Round the lens of a small aerial camera, a hood must close the gap to the housing and keep side light off the glass without entering the 110° view. Take z = 0 at the hood's front, with depth counted inward. The housing offers a 23.2 mm bore that ends at depth 1.2 on a land, and a 19.6 mm opening through it. The lens nose is 7 mm across, with its front at depth 2.2; at depth 4.6 the lens widens to 8 mm. The hood is fitted from the front, carries no load but its own weight, and has its face in full view. Dry weather, up to 35 °C; 50,000 a year.

With no load to carry, this is a matter of light and looks. Black ABS, moulded, gives the dark colour without paint. The rim is 23 mm across and 1.2 mm thick; it lies on the housing's land and is glued there. The 23.2 mm bore centres the rim, and a 19 mm spigot behind it reaches into the opening.

The funnel narrows in four steps, each 0.5 mm deep, from 16.8 mm at the face to 8 mm near the glass. Steps break up light that a smooth cone would glance into the lens. From the edge of the 7 mm nose to the funnel's mouth the line leans atan(4.9 / 2.2) = 66° from the axis, so the 55° half-angle of the view stays free.

A 7.4 mm hole surrounds the nose with 0.2 mm of play and ends at depth 3.4, short of the wider barrel. The gate sits on the back land round this hole, where its mark is hidden inside the housing and the visible rim stays clean.

The model, in CadQuery:

```python
"""Lens ring. The black, stepped hood round the lens; z = 0 on its face."""

import cadquery as cq

LENS_RING_D = 23
LENS_D = 7

r, hole = LENS_RING_D / 2, LENS_D / 2 + 0.2
steps = [(8.2 - 1.1 * (k // 2) - 0.9 * (k % 2), 0.5 * (k // 2 + 1)) for k in range(8)]
ring = (
    cq.Workplane("XZ")
    .polyline([(r, 0), (8.4, 0), *steps, (hole, 2.2), (hole, 3.4), (hole + 1.4, 3.4), (9.4, 1.6), (9.5, 1.2), (r, 1.2)])
    .close()
    .revolve(360, (0, 0, 0), (0, 1, 0))
)

result = ring
```
